Below a vehicle's side rail, something must hold the screw point of the outer skin. The rail is a 30 mm square aluminium tube with its underside 322 above the floor and its outboard face at x = 352. A welded standoff, 16 in diameter and 44 long, starts from that same plane with its axis at a height of 299. The piece joins the two and may reach down to 270, where the skin's sill begins. Allow for 300 N on the screw in any direction when somebody leans on the skin. Yearly need: 800.

The standoff's axis lies 23 below the rail and its weld needs flat metal all round. A 40 mm length of the rail's own kind of tube, 30 x 30 x 3 in 6061, does this. It leaves 9 mm of wall under the standoff and ends at 282, clear of the sill.

The worst push is lengthwise at the standoff's tip: 300 N x 59 mm to the tube's middle twists it with 18 N m, and 300 N x 23 mm bends it with 7 N m at the rail. With the shear, that is about 11 MPa. The wall under the standoff works harder: it takes 300 N x 44 mm, or 13 N m, but gives way only at some 60 N m, reckoned by yield lines with 105 MPa for 6061 beside a weld. A thinner section would do, but this piece comes from offcuts and lies flush with the rail in the fixture.

It is sawn square and welded at its upper end; the lower end stays open. A 4 mm hole is drilled in the inboard face.

The model, in build123d:

```python
"""Sill hanger. Drawn lying along x about its middle; on the vehicle x stands upright and -z points inboard."""

import math
from collections import namedtuple
from build123d import *

RIVET_NUT_HOLE = 9
CLIP_HOLE = 6.5
TUBE = 30
TUBE_WALL = 3
VENT = 4
HANGER = 40
H = TUBE / 2
X = Vector(1, 0, 0)
Z = Vector(0, 0, 1)


def outline(*points):
    """A sketch through (u, v) corners; a third number rounds that corner."""
    corners = []
    for before, here, after in zip(points[-1:] + points, points, points[1:] + points[:1]):
        p = Vector(here[:2])
        if len(here) > 2 and here[2]:
            a, b = (Vector(before[:2]) - p).normalized(), (Vector(after[:2]) - p).normalized()
            half = math.radians(a.get_angle(b)) / 2
            reach, rise = here[2] / math.tan(half), here[2] / math.sin(half) - here[2]
            corners.append((p + a * reach, p + (a + b).normalized() * rise, p + b * reach))
        else:
            corners.append((p,))
    edges = []
    for corner, following in zip(corners, corners[1:] + corners[:1]):
        if len(corner) == 3:
            edges.append(Edge.make_three_point_arc(*corner))
        if (following[0] - corner[-1]).length > 1e-6:
            edges.append(Edge.make_line(corner[-1], following[0]))
    face = Face(Wire(edges))
    return face if face.normal_at().Z > 0 else -face


def half_section(*points):
    """The (radius, z) section of a round piece."""
    return Plane.XZ * outline(*points)


def drill(d, depth, way, *points, tip=False):
    """Holes from each point along a way; with a tip they end in the drill's point."""
    shape = Solid.revolve(half_section((0, 0), (d / 2, 0), (d / 2, depth), (0, depth + 0.3 * d * tip)), 360, Axis.Z)
    add([Plane(p, z_dir=way) * shape for p in points], mode=Mode.SUBTRACT)


def square_tube(size, wall):
    return Face.make_rect(size, size).cut(Face.make_rect(size - 2 * wall, size - 2 * wall)).face()


Tube = namedtuple("Tube", "length up down clips", defaults=[()])
SILL_HANGER = Tube(HANGER, [], [])
tube = SILL_HANGER

with BuildPart() as part:
    extrude(Plane.YZ * square_tube(TUBE, TUBE_WALL), tube.length / 2, both=True)
    for way, places in ((Z, tube.up), (-Z, tube.down)):
        if places:
            drill(RIVET_NUT_HOLE, TUBE_WALL, -way, *(X * x + way * H for x in places))
    for x, way in tube.clips:
        drill(CLIP_HOLE, TUBE_WALL, -way, X * x + way * H)
    drill(VENT, TUBE_WALL, Z, (0, 0, -H))

result = part.part
```
